When a bicycle brakes, its trailer runs up on it and a sliding block moves backward inside a housing. This part sits on the block and pushes the brake's connecting piece.

Take the rod's axis under the block as height zero, and the block's middle as x = 0. The block's top is flat at 29 mm and reaches from x = -20 to x = 20, with M5 threads at x = -4 and x = 12 on its centre line. The connecting piece is a round face, 16 mm across, centred at height 44. In neutral it waits at x = -32, and it must be met after 12 mm of travel. A 1.6 mm brake wire runs forward from its centre, straight through the place where your part stands, and must stay free.

The push is at most about 110 N. The housing's cover is at height 60. Damp air, no lubrication, 20 parts a year.

Contact after 12 mm means a striking face at x = -20, flush with the block's rear end. A bent strip gives that face and its own foot in one piece: 3 mm stainless steel 304, 20 mm wide, laser cut and folded once. It needs no coating where it strikes.

The upright reaches height 54, so it covers the whole 16 mm face and stays 6 mm under the cover. A 4 mm eye at height 44 lets the 1.6 mm wire pass without rubbing.

The foot lies on the block with two 5.5 mm holes for the M5 screws. The bend has a 3 mm inside radius, equal to the sheet. Its outside is straight again at height 35, just below the connecting piece, so the whole striking face is flat.

At 110 N the foot sees 110 x 13.5 / 21.8 = 68 MPa through the first screw hole, so 3 mm is strong enough without a rib.

CAD program (CadQuery, mm):

```python
"""Driver."""

import cadquery as cq

CARRIAGE_HALF = 20
CARRIAGE_Z = (-18, 29)
CARRIAGE_SCREWS_X = (-4, 12)
DAMPER_Z = 44
DRIVER_T, DRIVER_W, DRIVER_TOP = 3, 20, 54

CLEAR = {3: 3.4, 4: 4.5, 5: 5.5, 6: 6.6, 8: 9}
DRIVER_BEND = 2 * DRIVER_T
DRIVER_EYE = 4

back, bottom = -CARRIAGE_HALF, CARRIAGE_Z[1]

# A folded strip of sheet
driver = (
    cq.Workplane("XZ")
    .moveTo(back, DRIVER_TOP)
    .lineTo(back, bottom + DRIVER_BEND)
    .tangentArcPoint((back + DRIVER_BEND, bottom), relative=False)
    .lineTo(CARRIAGE_HALF + 2, bottom)
    .lineTo(CARRIAGE_HALF + 2, bottom + DRIVER_T)
    .lineTo(back + DRIVER_BEND, bottom + DRIVER_T)
    .tangentArcPoint((back + DRIVER_T, bottom + DRIVER_BEND), relative=False)
    .lineTo(back + DRIVER_T, DRIVER_TOP)
    .close()
    .extrude(DRIVER_W / 2, both=True)
)

screws = (
    cq.Workplane("XY", origin=(0, 0, bottom))
    .pushPoints([(x, 0) for x in CARRIAGE_SCREWS_X])
    .circle(CLEAR[5] / 2)
    .extrude(DRIVER_T)
)
eye = (
    cq.Workplane("YZ", origin=(back, 0, DAMPER_Z))
    .circle(DRIVER_EYE / 2)
    .extrude(DRIVER_T)
)

result = driver.cut(screws).cut(eye)
```
